- Top of an outrunner's rotor on a drone: it joins the steel magnet ring to the shaft and seats the propeller. Depths are below its top face.
- Steel ring: 70 mm outside, 66.4 mm bore, top edge at 3. Magnets fill its bore from 5.5 down.
- Shaft: 16 mm flange at 2, with a 4 mm nose that passes up through the bell. Its threads are two M3, 5 mm either side of the axis, and two M2.5, 5.5 mm either side, square to them.
- A flat propeller yoke, 54 x 17 mm, covers the middle of the top.
- The fixed coils reach up to 3.3, out to radius 30.
- Up to 3 N m and 8,900 rpm.
- The rotor is balanced by adding mass inside.
- 960 a year, for outdoor use.

This piece sets how true the rotor runs, so I turn it in 6061, with the spigot and the shaft's bore cut in one chucking. The spigot goes 2.5 mm into the steel ring and is bonded there. At 3 N m the glue sees 90 N over about 400 mm² between the broken edges, which is 0.23 MPa.

The top is closed against dirt. Its web is 1.4 mm thick and clears the coils by 1.9 mm. Over the shaft's flange it thickens to 2 mm on a 20 mm hub, enough to sink the M2.5 heads, which take 1.35 mm. Those two screws hold the bell to the shaft when the propeller is off, and being flush they let the yoke lie flat. The M3 propeller screws pass through clearance holes, so the yoke clamps the bell onto the flange.

The spigot's 64 mm bore makes an inward-facing wall. Balancing putty stuck there is pressed home by the spin.

The part in build123d (millimetres):

```python
"""Bell. From its underside up. The spigot is bonded into the flux ring; two sunk screws, hidden by the yoke, hold the hub on the shaft's flange."""

from build123d import *

M25_CLEAR = 2.9
M3_CLEAR = 3.4
M25_SINK = 5.6
EDGE = 0.3  # broken edges
BOND = 0.04  # glue gap on the diameter
BELL_D, BELL_TOP, BELL_T, BELL_RIM, BELL_EDGE = 70, 32, 2, 3, 1.2
BELL_WEB, BELL_HUB_D, BELL_SCREW_Y = 1.4, 20, 5.5
RING_BORE = 66.4
SPIGOT_H, SPIGOT_BORE = 2.5, 64
BELL_UNDER = BELL_TOP - BELL_RIM - SPIGOT_H
NOSE_D = 4
PROP_SCREW_X = 5


def half_section(points):
    """A turned piece's section, as (radius, z)."""
    with BuildSketch(Plane.XZ) as section:
        Polygon(*points, align=None)
    return section.sketch


PROP_SCREWS = [(PROP_SCREW_X, 0), (-PROP_SCREW_X, 0)]
BELL_SCREWS = [(0, BELL_SCREW_Y), (0, -BELL_SCREW_Y)]
BELL_H = BELL_TOP - BELL_UNDER

spigot, hub, web = (RING_BORE - BOND) / 2, BELL_H - BELL_T, BELL_H - BELL_WEB
with BuildPart() as bell:
    revolve(half_section([
        (SPIGOT_BORE / 2, 0), (spigot - EDGE, 0), (spigot, EDGE), (spigot, SPIGOT_H), (BELL_D / 2, SPIGOT_H), (BELL_D / 2, BELL_H), (NOSE_D / 2, BELL_H),
        (NOSE_D / 2, hub + EDGE), (NOSE_D / 2 + EDGE, hub), (BELL_HUB_D / 2, hub), (BELL_HUB_D / 2, web), (SPIGOT_BORE / 2, web)]), Axis.Z)
    fillet(bell.edges().filter_by(GeomType.CIRCLE).group_by(Axis.Z)[-1].sort_by(SortBy.RADIUS)[-1], BELL_EDGE)
    with Locations(Plane.XY.offset(BELL_H)):
        with Locations(*PROP_SCREWS):
            Hole(M3_CLEAR / 2)
        with Locations(*BELL_SCREWS):
            CounterSinkHole(M25_CLEAR / 2, M25_SINK / 2, counter_sink_angle=90)

result = bell.part
```
